- Thumb button on the end of a steel lock pin in a folding handle's hinge. Pressing it 5.5 mm frees the hinge, against 9 to 16 N of spring force.
- Distances run outward along the pin from the hinge's middle plane. The pin's plain end is 11 mm across, from a shoulder at 14 mm to its tip at 21.5 mm.
- The hinge housing's outer face lies at 17 mm; its wall is 3 mm thick, with a 16.4 mm hole.
- The button must be easy to find, still reachable when fully pressed, and never jam in the hole.
- It stays on for life without glue. Two on each machine, 8,000 a year.

The travel fixes the height. The top stands at 24 mm, 7 mm proud of the housing, so after 5.5 mm of stroke 1.5 mm still shows and the thumb never has to follow it into the hole.

Acetal slides well on plastic and springs enough for a press fit. The first millimetre of the hole is 11.06 to 11.04 mm across, so the button starts straight on the 11 mm pin. From 16.2 mm on it narrows from 10.84 to 10.76 mm, and grips the plain pin over 4.8 mm, up to the chamfer on its tip, by 0.16 to 0.23 mm. A plain taper from 11.06 to 10.92 mm would be tighter than the pin only over the last 3.4 mm, by 0.07 mm at most, and 0.05 mm of moulding scatter and the acetal's creep can use that up. Here the same scatter leaves 0.15 mm on average.

That fit stretches the acetal by about 2%, which it bears on a steel pin. Should creep take two thirds of its stiffness, it still presses on the pin with 3.8 MPa; over 160 mm² and with a friction of 0.15, it takes some 90 N to pull the button off, and in use the thumb only pushes it on. A shallow groove along the hole lets the air out, which would otherwise hold the button off its seat.

It seats on the pin's tip, under a 2.5 mm top. The rim ends at 14.7 mm, 0.7 mm short of the shoulder. That gap is where the moulding gate sits, so its stub touches nothing and cannot hold the button off its seat.

Outside it is 16 mm, 0.2 mm clear all round in the housing, with a slight taper and a 2 mm rounded edge for the thumb. The press fit swells it by less than 0.1 mm a side, which still leaves 0.1 mm clear.

The part in FreeCAD (millimetres):

```python
"""Lock button. Its hole grips the plain pin, and it seats on the pin's tip; its rim, which has the gate, stays clear of the pin's shoulder."""

import FreeCAD as App
import Part
from FreeCAD import Vector

Z = Vector(0, 0, 1)


def turned(profile, arc=(0, 360)):
    """A half section (r, z) revolved about the Z axis."""
    points = [Vector(r, 0, z) for r, z in profile]
    section = Part.Face(Part.makePolygon(points + points[:1]))
    section.rotate(Vector(0, 0, 0), Z, arc[0])
    return section.revolve(Vector(0, 0, 0), Z, arc[1] - arc[0])


button = turned([(5.53, 14.7), (8, 14.7), (7.85, 24), (0, 24), (0, 21.5), (5.38, 21.5), (5.42, 16.2), (5.52, 15.7)])  # a lead-in, then the press fit
rim = [e for e in button.Edges if isinstance(e.Curve, Part.Circle) and abs(e.CenterOfMass.z - 24) < 0.01]
button = button.makeFillet(2, rim)
button = button.cut(turned([(5, 15), (5.5, 15), (5.46, 21.5), (5, 21.5)], arc=(-6, 6)))  # lets the air out as the button is pressed home

result = button.removeSplitter()
Part.show(result)
```
